- Joins the end of a high-voltage coil to the delta connection of a 10 kV transformer, under oil. The joint is never opened in service.
- From the coil's side come two parallel conductors: the winding's stripped wire, 2.65 mm in diameter, and a copper rod of 4 mm.
- At three of the six joints a stranded 10 mm² lead arrives from the opposite side, in line with the rod.
- The wire is soft and can be bent to suit. The rod's and lead's common axis is fixed, 24 mm behind the coil.
- Currents: 13.3 A in wire and rod, 23.1 A in the lead. A short circuit multiplies them by 25 for 2 s.
- The joint is made beside finished paper insulation, so no flame may be used.
- 6 mm of crepe paper is wound over it afterwards. The impulse test is 75 kV.
- One design should serve all six places: 1,800 a year.

With no flame allowed, the joint is crimped. The terminal is parted from annealed copper rod, which closes on the conductors without cracking. It is 12 mm in diameter and 28 mm long.

Two bores run through it. The wire has its own, of 2.8 mm, because it would lie loose beside the rod in a shared one. The other is 4.2 mm for the rod. From the far end it is opened to 4.5 mm, the barrel that DIN 46235 gives a 10 mm² lead, for half the length, so rod and line lead meet in the middle with 14 mm each. Where there is no line lead, that half stays empty, and one part serves all six places.

The bores' axes are 4.8 mm apart. That leaves at least 1.15 mm of copper between them and 1.75 mm outside.

In a short circuit the lead brings 23.1 x 25 = 578 A. Some 90 mm² of copper remains beside the bores, so it sees only about 6 A/mm².

Both rims are rounded to 1.5 mm, since a sharp edge would concentrate the field under the paper.

The part in build123d (millimetres):

```python
"""Coil terminal. A soft copper crimp with two bores: the coil's stripped wire fills one, and a delta rod and, at a start, the line lead meet in the other."""

from math import radians, tan
from build123d import *

TERMINAL_D = 12
TERMINAL_L = 28
TERMINAL_EDGE = 1.5
ROD_BARREL = (4.2, 2)  # bore, y
WIRE_BARREL = (2.8, -2.8)
LINE_BARREL_D = 4.5  # as DIN 46235 has it for 10 mm2


def outline(points, plane=Plane.XY):
    """A closed outline; a third number rounds that corner."""
    with BuildSketch(plane) as sketch:
        with BuildLine():
            Polyline([p[:2] for p in points], close=True)
        make_face()
        for u, v, radius in [p for p in points if len(p) == 3]:
            fillet(sketch.vertices().sort_by_distance((u, v, 0))[0], radius)
    return sketch.sketch


def drilled(d, depth, angle=118):
    """The room that a drill leaves below z = 0."""
    return revolved([(0, 0), (0, -depth - d / 2 / tan(radians(angle / 2))), (d / 2, -depth), (d / 2, 0)])


def revolved(profile):
    with BuildPart() as piece:
        revolve(outline(profile, Plane.XZ), Axis.Z)
    return piece.part


def terminal_blank():
    r = TERMINAL_D / 2
    return revolved([(0, 0), (r, 0, TERMINAL_EDGE), (r, TERMINAL_L, TERMINAL_EDGE), (0, TERMINAL_L)])


with BuildPart() as piece:
    add(terminal_blank())
    with Locations((0, WIRE_BARREL[1], TERMINAL_L)):
        Hole(WIRE_BARREL[0] / 2)
    with Locations((0, ROD_BARREL[1], TERMINAL_L)):
        Hole(ROD_BARREL[0] / 2)
        add(drilled(LINE_BARREL_D, TERMINAL_L / 2), mode=Mode.SUBTRACT)

result = piece.part
```
